A 200 W servo turns a robot's forearm through a toothed belt. Design what holds that motor in the cast elbow.

Datum is the machined underside of the elbow. The forearm axis runs level 67 mm above it; the motor axis is parallel and belongs 49 mm below that one when the belt is taut. Belts vary, so the distance must be adjustable, and the belt needs a few millimetres of slack to go on. The motor goes in from below through an opening 66 mm wide. Beside the opening the underside is flat to 50 mm from the middle, and can be tapped. A cover leaves 18 mm below it.

Motor: 60 mm square flange, 50 mm pilot, four M5 on a 70 mm circle, 1.2 kg. Peak torque is 1.9 N m on a pulley of 15.9 mm pitch radius. The middle of the belt runs 20.5 mm ahead of the flange's face. 400 a year.

The belt pulls with 1.9 / 0.0159 = 120 N at peak, plus its pretension. That is little, so the bracket is a flat 10 mm plate of 6061-T6, cut by laser and then drilled and tapped in a jig.

Its body is 64 mm wide and passes the 66 mm opening. Two ears reach out to 46 mm from the middle and hang under the machined face on M4 screws. The belt pulls the ears up against that face, but 15.5 mm ahead of the screws, so it also tips the bracket, and the screws must hold that. The shims are 8 mm rings, so it tips about their front edge, 4 mm ahead of the screws. With 240 N for peak and pretension together, and the motor's 12 N some 50 mm behind the plate, the screws carry (240 x 11.5 + 12 x 59) / 4 = 870 N, or 435 N each. Tightened to 4 kN each, they hold it.

Shims between ears and face set the distance. The nominal stack is 4 mm. Without it the motor rises 4 mm and the belt has 8 mm of slack.

The thickness gives the motor's M5 screws two diameters of thread. It also leaves 2.75 mm on each side of the 4.5 mm holes drilled through the ears' edges. The pilot hole is 50.3 mm. With its screw heads the bracket reaches 15 mm below the face, inside the cover.

The part in OpenSCAD (millimetres):

```openscad
/*
J4 motor bracket.

The origin lies on the motor's axis, in the face that the motor's flange meets. X points up to the forearm's axis, and Z along the motor's shaft.
The elbow's machined underside lies at X = -17.9.
*/

$fn = 96;
eps = 0.01;

ELBOW_OFFSET = 65;
CLEAR_4 = 4.5;

// 200 W motor
SERVO_PILOT = 50;
SERVO_PCD = 70;
SERVO_SCREW = 5;

// J4 belt
BELT_PITCH = 5;
BELT_LENGTH = 230;
SMALL_TEETH = 20;
LARGE_TEETH = 32;

// The distance between the shafts at which that belt is taut.
function centres(pitch, length, small, large) =
    let (free = length - pitch * (small + large) / 2,
         step = pitch * (large - small) / PI)
    (free + sqrt(free * free - 2 * step * step)) / 4;

// The same spots mirrored about X, in reverse order.
function flipped(spots) = [for (k = [len(spots) - 1 : -1 : 0]) [spots[k].x, -spots[k].y]];

MOTOR_HIGH = ELBOW_OFFSET - centres(BELT_PITCH, BELT_LENGTH, SMALL_TEETH, LARGE_TEETH);
ELBOW_BELLY = -2;
BRACKET_THICK = 10;
BRACKET_EARS = [[5, -40], [5, 40]];  // (z, y) of the screws
BRACKET_EAR = 7;
BRACKET_SHIM = 4;  // the shims are chosen in tenths to tension the J4 belt; without them it has 8 of slack

BRACKET_FOOT = ELBOW_BELLY - BRACKET_SHIM - MOTOR_HIGH;
BRACKET_HALF = [
    [31, 32],
    [BRACKET_FOOT, 32],
    [BRACKET_FOOT, 46],
    [BRACKET_FOOT - BRACKET_EAR, 46],
    [BRACKET_FOOT - BRACKET_EAR, 33],
    [-31, 31]
];
BRACKET_OUTLINE = concat(BRACKET_HALF, flipped(BRACKET_HALF));

module motor_screws() {
    for (turn = [45 : 90 : 315])
        rotate(turn)
            translate([SERVO_PCD / 2, 0, -eps])
                cylinder(d = SERVO_SCREW, h = BRACKET_THICK + 2 * eps);
}

module ear_screws() {
    for (ear = BRACKET_EARS)
        translate([BRACKET_FOOT - BRACKET_EAR - eps, ear[1], ear[0]])
            rotate([0, 90, 0])
                cylinder(d = CLEAR_4, h = BRACKET_EAR + 2 * eps);
}

module bracket() {
    difference() {
        linear_extrude(BRACKET_THICK)
            difference() {
                polygon(BRACKET_OUTLINE);
                circle(SERVO_PILOT / 2 + 0.15);
            }
        motor_screws();
        ear_screws();
    }
}

bracket();
```
